The outer body of a robotic mower floats on the chassis, so that a bump from any side can be sensed.

Datum: the lawn under the rear axle; x forward, z up.

- It hangs on four ball posts at x 290 and -62, y ±118, z 182. Each ball sits in a rubber socket 17 mm across and 15 mm long.
- It moves 8 mm every level way, and must clear the deck that rises through it: x -104 to 385, up to 123 mm either side.
- The 190 mm rear wheels reach y ±187 and must show from the side.
- Two front casters under it turn about x 355, y ±112; their wheels sweep a radius of 55 mm.
- Two charging plates, 48 x 18 mm in frames 3 mm wider all round, at x 430, y ±100, z 90, turned 15° outward and facing 7° upward. Each has two M3 studs 28 mm apart.
- A rear plate, 86 x 32 mm, at x -131, z 174, facing 27° upward. Two bosses on its back, at y ±28, take 2.9 mm screws from inside.
- A ring magnet, 10 x 4 x 3 mm, under the nose at x 401, z 142.
- At most 660 x 450 mm; front edge 30 to 45 mm above the lawn.
- Sun, rain, daily knocks; 20,000 a year, at low cost.

This is the machine's largest skin and it takes every knock, so cost and toughness choose the material: black PP, moulded. It must be a UV-stabilised impact copolymer, for plain PP grows brittle in sun and frost. Thermoformed sheet would need the post tubes and the magnet's boss added afterwards.

The body is 592 x 403 mm with a 3 mm wall. Creases and facets stiffen the large faces. Round the deck a turned-down lip leaves more than 8 mm, so the full float is free. The arches cover the tyres' tread, and round openings of 94 mm radius show the wheels.

Four tubes hang from the roof for the sockets. Their bores, about 16 mm, squeeze the 17 mm rubber by 0.5 mm a side, so the posts need no screws here. Behind each charging plate the wall is flat for the nuts.

The mould parts along the lower edge, 37 mm above the lawn at the front. Two slides form the plates' seats, which face forward and back. The wheel openings' edges lean 4°, because the mould halves shut on each other there.

CAD program (CadQuery, mm):

```python
"""Shell. The nose points to -x; the origin lies under the rear axle, 10 mm below the lawn."""

import math
from itertools import accumulate
import cadquery as cq

SIDES = (-1, 1)  # left, right
SHUT = 4  # the lean of edges at which the halves of a mould shut on each other
SHUT_LEAN = math.tan(math.radians(SHUT))
SMALL_HOLE = 3.4
SMALL_PILOT = 2.3
SHELL_WALL = 3
SKIRT_Z = 47
WAIST = [(-434, 0, 140), (-429, 62, 140), (-414, 106, 142), (-382, 131, 145), (-315, 150, 152), (-225, 163, 157), (-140, 166, 158), (-80, 167, 158), (-30, 168, 158), (35, 168, 158), (98, 163, 156), (128, 130, 158), (134, 84, 163), (141, 64, 166), (141, 0, 166)]
SHOULDER = [(-418, 0, 177), (-412, 58, 178), (-399, 96, 180), (-376, 113, 186), (-313, 124, 203), (-220, 137, 219), (-135, 150, 227), (-80, 157, 226), (-30, 159, 224), (28, 157, 221), (76, 144, 210), (106, 114, 203), (116, 82, 197), (123, 63, 201), (123, 0, 201)]
OPENING = [(-396, 0, 189), (-394, 40, 189), (-389, 64, 192), (-362, 79, 204), (-305, 98, 218), (-220, 117, 231), (-135, 130, 235), (-79, 136, 234), (-34, 109, 244), (25, 103, 242), (76, 97, 236), (96, 92, 220), (107, 78, 208), (114, 60, 208), (114, 0, 208)]
HULL_CORNERS = {0: (12, 13), 1: (12, 13), 2: (12, 13), 3: (12, 13), 4: (2, 7, 8, 10, 13), 5: (2, 7, 8, 10, 13), 6: (2, 7, 8, 10, 13), 7: (2, 7, 8, 10, 13)}
LIP_DEPTH = [8, 8, 9, 11, 14, 16, 17, 17, 20, 20, 20, 15, 13, 11, 11]
BUMPER = [(-448, 0, 92), (-440, 68, 92), (-425, 126, 92), (-407, 165, 93), (-384, 186, 96), (-349, 197, 104), (-290, 199, 113), (-200, 199, 130)]
BULGE = [(-443, 0, 134), (-435, 66, 134), (-420, 122, 135), (-402, 159, 137), (-381, 176, 140), (-349, 183, 147), (-290, 186, 156), (-200, 186, 170)]
BULGE_ROOT = [(-412, 0, 174), (-406, 54, 174), (-392, 90, 171), (-376, 104, 169), (-358, 112, 170), (-333, 119, 173), (-285, 130, 181), (-200, 141, 196)]
BULGE_FACETS = [((-276, 186, 158), (-252, 148, 180), (-215, 166, 142)), ((-248, 200, 123), (-215, 166, 142), (-213, 166, 100))]
STEP_ROWS = [(-275, 193, 102, 126), (-170, 191, 103, 124), (-100, 192, 103, 108)]  # x, half width, height at the edge and at the flank
ARCH_X, ARCH_Z, ARCH_OPEN_R = 2, 107, 94
ARCH_ROWS = [(124, 104, 106), (153, 121, 130), (187, 118, 121), (197, 101, 102), (199, 85, 85)]  # y, half length, height
TAIL_EDGE = [(84, 106), (150, 118), (180, 132), (215, 136)]  # y, z
POSTS = [(x, s * 118) for x in (-290, 62) for s in SIDES]
BALL_Z = 192
BUMP_MAGNET = (-401, 0, 152)
CONTACT_AT, CONTACT_TURN, CONTACT_LEAN, CONTACT_SIZE, CONTACT_STUD = (-430, 100, 100), 15, 7, (48, 18), 14
PLATE_AT, PLATE_LEAN, PLATE_SIZE, PLATE_SCREW = (131, 0, 184), 27, (86, 32), 28


def across(half):
    """A half outline (y, z) on +y, and its mirror image."""
    return [*half, *[(-p[0], *p[1:]) for p in half[::-1] if p[0]]]


def polygon(points):
    return cq.Wire.makePolygon([cq.Vector(*p) for p in points], close=True)


def oblong(w, h, r):
    """A centred rectangle on the XY plane, from its half width and half height; r rounds its corners."""
    wire = polygon([(-w, -h, 0), (w, -h, 0), (w, h, 0), (-w, h, 0)])
    return wire.fillet2D(r, wire.Vertices())


def pin(d, z0, z1, draft):
    """A round boss or hole: d across at z0, narrowing toward z1 by its draft."""
    tip = d - 2 * abs(z1 - z0) * math.tan(math.radians(draft))
    return cq.Solid.makeCone(d / 2, tip / 2, abs(z1 - z0), cq.Vector(0, 0, z0), cq.Vector(0, 0, z1 - z0))


def block(wire, height, flare):
    """An extrusion from the XY plane, which widens by its flare."""
    tip = wire.offset2D(height * math.tan(math.radians(flare)), "intersection")[0]
    return cq.Solid.makeLoft([wire, tip.moved(cq.Location((0, 0, height)))])


def polar(r, angle):
    return r * math.cos(math.radians(angle)), r * math.sin(math.radians(angle))


def hoop(points, steps, breaks, corners):
    """A crease right round the body, from its right half: smooth but for its corners. One that doesn't end on the centre plane is closed by a line."""
    ring = [cq.Vector(p.x, -p.y, p.z) for p in points[:0:-1]] + points
    run = [-s for s in steps[:0:-1]] + steps
    middle, shut = len(points) - 1, abs(points[-1].y) < 1e-6

    def chord(i, j):
        return (ring[j] - ring[i]) * (1 / (run[j] - run[i]))

    def way(i, inward):
        if i in (0, 2 * middle) or abs(i - middle) in corners:
            return cq.Vector(0, chord(i, i + inward).y, 0) if shut and i in (0, 2 * middle) else chord(i, i + inward)
        return (chord(i - 1, i) + chord(i, i + 1)) * 0.5

    stops = sorted({0, 2 * middle, *(middle + s * c for c in breaks for s in SIDES)})
    edges = [
        cq.Edge.makeSpline(ring[a:b + 1], tangents=[way(a, 1), way(b, -1)], parameters=run[a:b + 1], scale=False)
        for a, b in zip(stops, stops[1:])
    ]
    return cq.Wire.assembleEdges(edges if shut else [*edges, cq.Edge.makeLine(ring[-1], ring[0])])


def inset(rows, wall):
    """The rows of a sculpted body, moved inward by the wall. The first and the last stay flat."""
    rows, moved = [[cq.Vector(p) for p in row] for row in rows], []
    for i, row in enumerate(rows):
        moved.append([])
        for j, p in enumerate(row):
            along = sum(((row[k + 1] - row[k]).normalized() for k in (j - 1, j) if 0 <= k < len(row) - 1), cq.Vector())
            along = cq.Vector(0, along.y, 0) if abs(p.y) < 1e-6 else along
            a, b = [along.cross(rows[k + 1][j] - rows[k][j]).normalized() for k in (max(i - 1, 0), min(i, len(rows) - 2))]
            shift = (a + b) * (wall / (1 + a.dot(b)))
            moved[i].append(p + (cq.Vector(shift.x, shift.y, 0) if i in (0, len(rows) - 1) else shift))
    return moved


def dropped(row, z, lean):
    """A row carried to the level z, outward by lean for each millimetre that it falls."""
    row = [cq.Vector(p) for p in row]
    flat = [cq.Vector(p.x, p.y, z) for p in row]
    inner = inset([flat, [p + cq.Vector(0, 0, 1) for p in flat]], 1)[0]
    return [p + (p - q) * (lean * (top.z - z)) for p, q, top in zip(flat, inner, row)]


def skin(rings, ruled=False):
    """The four-sided faces of a loft from crease to crease, without its flat ends."""
    return [face for face in cq.Solid.makeLoft(rings, ruled).Faces() if len(face.Edges()) == 4]


def sculpt(rows, blends, corners=None):
    """A solid lofted from crease to crease, each rounded over its blend. corners: for a row, the points at which it turns sharply."""
    rows, corners = [[cq.Vector(p) for p in row] for row in rows], corners or {}
    steps = [0, *accumulate(sum((row[j + 1] - row[j]).Length for row in rows) / len(rows) for j in range(len(rows[0]) - 1))]
    breaks = {c for some in corners.values() for c in some}

    def ring(row, i):
        return hoop(row, steps, breaks, corners.get(i, ()))

    def toward(row, other, by):
        return [p + (q - p) * min(by / (q - p).Length, 0.45) for p, q in zip(row, other)]

    last = first = ring(rows[0], 0)
    faces = []
    for i, blend in enumerate((*blends, 0), 1):
        before, after = (toward(rows[i], rows[i + s], blend) if blend else rows[i] for s in SIDES)
        start = ring(before, i)
        faces += skin([last, start], ruled=True)
        last = ring(after, i) if blend else start
        if blend:
            middle = ring([(a + p * 2 + b) * 0.25 for a, p, b in zip(before, rows[i], after)], i)
            faces += skin([start, middle, last])
    caps = [cq.Face.makeFromWires(first), cq.Face.makeFromWires(last)]
    return cq.Solid.makeSolid(cq.Shell.makeShell([*faces, *caps]))


def hull(wall):
    """The upper body, with the lip round the deck's opening. With a wall: the room inside, which rises through the opening."""
    flank = [(cq.Vector(a) + cq.Vector(b)) * 0.5 for a, b in zip(WAIST, SHOULDER)]
    flank = [p * 2 - q if p.x < 120 else p for p, q in zip(flank, inset([WAIST, flank, SHOULDER], 2.5)[1])]
    rows = inset([dropped(WAIST, 35 - wall, 0.03), WAIST, flank, SHOULDER, OPENING, dropped(OPENING, 165, -0.1)], wall)
    if not wall:
        return sculpt(rows, (8, 30, 4, 0), HULL_CORNERS)
    lip = [p + (q - p) * ((p.z - top[2] + depth) / (p.z - q.z)) for p, q, top, depth in zip(rows[4], rows[5], OPENING, LIP_DEPTH)]
    past = [cq.Vector(q.x, q.y, p.z) for p, q in zip(lip, dropped([(p.x, p.y, 0) for p in lip], 7, 1))]
    return sculpt([*rows[:5], lip, past, dropped(past, 280, 0.02)], (7, 30, 3, 0, 0, 0), HULL_CORNERS)


def bulge(wall):
    """The bumper, and the two faceted cheeks over the casters."""
    top = [(0.7 * x - 90, 0.6 * y, 160) for x, y, z in BULGE_ROOT]
    rows = inset([dropped(BUMPER, 33 - wall, 0.03), BUMPER, BULGE, BULGE_ROOT, top], wall)
    part = cq.Workplane(obj=sculpt(rows, (10, 5 - wall / 3, 0)))
    for facet in BULGE_FACETS:
        for s in SIDES:
            a, b, c = (cq.Vector(x, s * y, z) for x, y, z in facet)
            normal = (b - a).cross(c - a).normalized()
            plane = cq.Plane(a, normal=normal if normal.x > 0 else normal * -1)
            part = part.cut(cq.Workplane(plane).workplane(offset=-wall).rect(2000, 2000).extrude(1000))
    return part


def step_section(x, w, edge, flank, wall):
    """A section of the step along the flanks, with its outer edges rounded."""
    half = [(w - wall + 2.2, 31 - wall), (w - wall, edge - 0.6 * wall), (158, flank - 1.2 * wall)]
    wire = polygon([(x, y, z) for y, z in across(half)])
    return wire.fillet2D(4 - wall, [v for v in wire.Vertices() if abs(abs(v.Y) - (w - wall)) < 1e-6])


def arch(wall, side):
    """A wheel arch. It is drawn lying down, and leans in for draft."""
    rows = [
        [
            *[(-high * math.cos(t), long * math.sin(t), y) for t in map(math.radians, (0, 22, 44, 66, 86))],
            (30, long + 1.3, y),
            (78 + wall, long + 3, y),
        ]
        for y, long, high in ARCH_ROWS
    ]
    plane = cq.Plane((ARCH_X, 0, ARCH_Z - 6), (0, side * 0.03, -1), (0, side, 0.03))
    return sculpt(inset(rows, wall), (8, 4, 8)).moved(cq.Location(plane))


def shell_body(wall=0):
    step = cq.Solid.makeLoft([step_section(*row, wall) for row in STEP_ROWS])
    body = cq.Workplane(obj=hull(wall)).union(bulge(wall)).union(step)
    for s in SIDES:
        body = body.union(arch(wall, s))
    return body


def contact_plane(side):
    """The seat of a charging plate: x along the bumper, z out of it."""
    x, y, z = CONTACT_AT
    return (
        cq.Location((x, side * y, z))
        * cq.Location((0, 0, 0), (0, 0, 1), -side * CONTACT_TURN)
        * cq.Location((0, 0, 0), (0, 1, 0), CONTACT_LEAN)
        * cq.Location(cq.Plane((0, 0, 0), (0, -1, 0), (-1, 0, 0)))
    )


def plate_plane():
    """The seat of the rear plate: x across the tail, z out of it."""
    return cq.Location(PLATE_AT) * cq.Location((0, 0, 0), (0, 1, 0), -PLATE_LEAN) * cq.Location(cq.Plane.named("YZ"))


def shell_openings():
    """The two wheel openings, and all below the tail's lower edge."""
    x, z = polar(ARCH_OPEN_R, SHUT)
    foot = x + (z + 80) * SHUT_LEAN
    tail = across([(300, 20), (300, TAIL_EDGE[-1][1]), *TAIL_EDGE[::-1]])
    openings = cq.Workplane("YZ", origin=(60, 0, 0)).polyline(tail).close().extrude(200)
    for y in (-140, 300):
        openings = openings.union(
            cq.Workplane("XZ", origin=(ARCH_X, y, ARCH_Z))
            .moveTo(x, z)
            .threePointArc((0, ARCH_OPEN_R), (-x, z))
            .lineTo(-foot, -80)
            .lineTo(foot, -80)
            .close()
            .extrude(160)
        )
    return openings


def shell_room():
    """What the shell leaves free: its inside, the wheel openings and all below its lower edge."""
    room = shell_body(SHELL_WALL)
    tube = (  # tubes for the post sockets
        cq.Workplane("XZ")
        .polyline([(8, -7), (10.2, -7), (10.7, 45), (6.4, 45), (6.8, 8), (7.85, 8)])
        .close()
        .revolve(360, (0, 0, 0), (0, 1, 0))
    )
    for x, y in POSTS:
        room = room.cut(tube.translate((x, y, BALL_Z)))
    magnet = cq.Location(BUMP_MAGNET)
    room = room.cut(pin(7.6, 35, 3, 0.6).moved(magnet))
    room = room.union(pin(SMALL_PILOT + 0.1, 2, 29, 0.6).moved(magnet))
    for s in SIDES:
        # flat inside, for the nuts
        pad = block(polygon([(-19, -6, 0), (19, -6, 0), (18, 44, 0), (-18, 44, 0)]), 4, 10)
        room = room.cut(pad.moved(contact_plane(s) * cq.Location((0, 0, -2.5))))
        # behind the rear plate's bosses
        boss = block(polygon([(119.7, -6, 0), (140, -6, 0), (140, 6, 0), (119.7, 6, 0)]), 26, 0.6)
        room = room.cut(boss.moved(cq.Location((0, s * PLATE_SCREW, 177.5))))
    room = room.union(cq.Workplane("XY", origin=(-150, 0, SKIRT_Z)).rect(700, 500).extrude(-40))
    return room.union(shell_openings())


def plate_face(grow=0.0):
    w, h = (v / 2 + grow for v in PLATE_SIZE)
    return oblong(w, h, 2.5 + grow).moved(plate_plane())


def shell_pockets():
    """The seats and holes of the two charging plates and of the rear plate, which side cores form."""
    w, h = (v / 2 + 3.6 for v in CONTACT_SIZE)
    front = cq.Workplane()
    for s in SIDES:
        seat = oblong(w, h, 5).moved(contact_plane(s))
        mouth = oblong(w + 2, h + 2, 7).moved(cq.Location((-60, 0, 0)) * contact_plane(s))
        front = front.union(cq.Solid.makeLoft([seat, mouth]))
        for k in SIDES:
            _, y, z = (contact_plane(s) * cq.Location((k * CONTACT_STUD, 0, -1.2))).toTuple()[0]
            front = front.union(cq.Workplane("YZ", origin=(-440, y, z)).circle(4.4 / 2).extrude(CONTACT_AT[0] + 9 + 440))
    rear = cq.Workplane(obj=cq.Solid.makeLoft([plate_face(0.5), plate_face(2).moved(cq.Location((60, 0, 0)))]))
    for s in SIDES:
        y = s * PLATE_SCREW
        seat = cq.Location(cq.Plane((122, y, 187.5), (0, 1, 0), (1, 0, 0)))
        rear = rear.union(block(oblong(3.6, 7.5, 2), 14, 1).moved(seat))
        rear = rear.union(cq.Workplane("YZ", origin=(119, y, PLATE_AT[2])).circle(SMALL_HOLE / 2).extrude(4))
    return front, rear


front, rear = shell_pockets()
result = shell_body().cut(shell_room()).cut(front).cut(rear)
```
